Two of a robot's legs also serve as hands. They face each other and squeeze a game pad between them, and each needs a rigid gripping piece on its foot rod. That makes two a year.

The rod is 17 mm across, with an M3 thread in its side, 26.5 mm above the rod's lower end. A rubber foot covers the rod up to 22 mm. When the foot is drawn in, the leg's housing comes down to 33 mm. Your piece must stay between the two and must not turn on the rod.

Where it is held, the pad is 22 to 28 mm thick, and it should centre itself as the hands close. Keep it at least 10 mm off the rod. Each hand carries 0.1 kg, pulling along the rod.

Between rubber foot and housing there are 11 mm. The fork is 8.6 mm high, which leaves 0.2 mm to the rubber and 2.2 mm to the housing.

Two straight prongs form a V. It is 16 mm wide at the root and 44 mm at the tips, 57 mm from the rod's axis. A pad 22 to 28 mm thick wedges itself 22 to 31 mm from that axis, so at least 13 mm off the rod's surface, and is centred by the slope.

The root is hollowed to the rod's radius and reaches round its sides, so a single M3 screw through 4 mm of plastic holds it without turning.

PLA printed flat puts the layers along the prongs. The load is small: 1 N at one tip, 44.5 mm from the root, bends a section 3.8 mm wide and 8.6 mm high to about 1 MPa. The tips are rounded to 1 mm.

CAD program (OpenSCAD, mm):

```openscad
// Grip fork. The origin is on the rod's axis, level with the M3 thread, 26.5 mm above the rod's lower end; X points to the tips, Z up the rod.

$fn = 96;

M3_CLEAR = 3.4;
STEM_D = 17;
FORK_H = 8.6;
FORK_T = 4;
FORK_ROOT = [4, 9.5];
FORK_TIP = [57, 26];
FORK_SEAT = STEM_D / 2 + 4;
TIP_R = 1;
eps = 0.01;

// y of the fork's outer edge at x
function outer(x) =
    FORK_ROOT.y + (FORK_TIP.y - FORK_ROOT.y) * (x - FORK_ROOT.x) / (FORK_TIP.x - FORK_ROOT.x);

module plan() {
    crotch = outer(FORK_SEAT) - FORK_T;
    back = FORK_ROOT.x - 2 * TIP_R; // the root is cut square after the tips are rounded
    prong = [
        [back, outer(back)],
        FORK_TIP,
        [FORK_TIP.x, FORK_TIP.y - FORK_T],
        [FORK_SEAT, crotch]
    ];
    difference() {
        offset(r = TIP_R) offset(delta = -TIP_R)
            polygon(concat(
                [for (p = prong) [p.x, -p.y]],
                [for (i = [3:-1:0]) prong[i]]
            ));
        translate([back - 1, -FORK_TIP.y])
            square([FORK_ROOT.x - back + 1, 2 * FORK_TIP.y]);
        circle(d = STEM_D);
    }
}

difference() {
    linear_extrude(FORK_H, center = true) plan();
    rotate([0, 90, 0]) cylinder(d = M3_CLEAR, h = FORK_SEAT + eps);
}
```
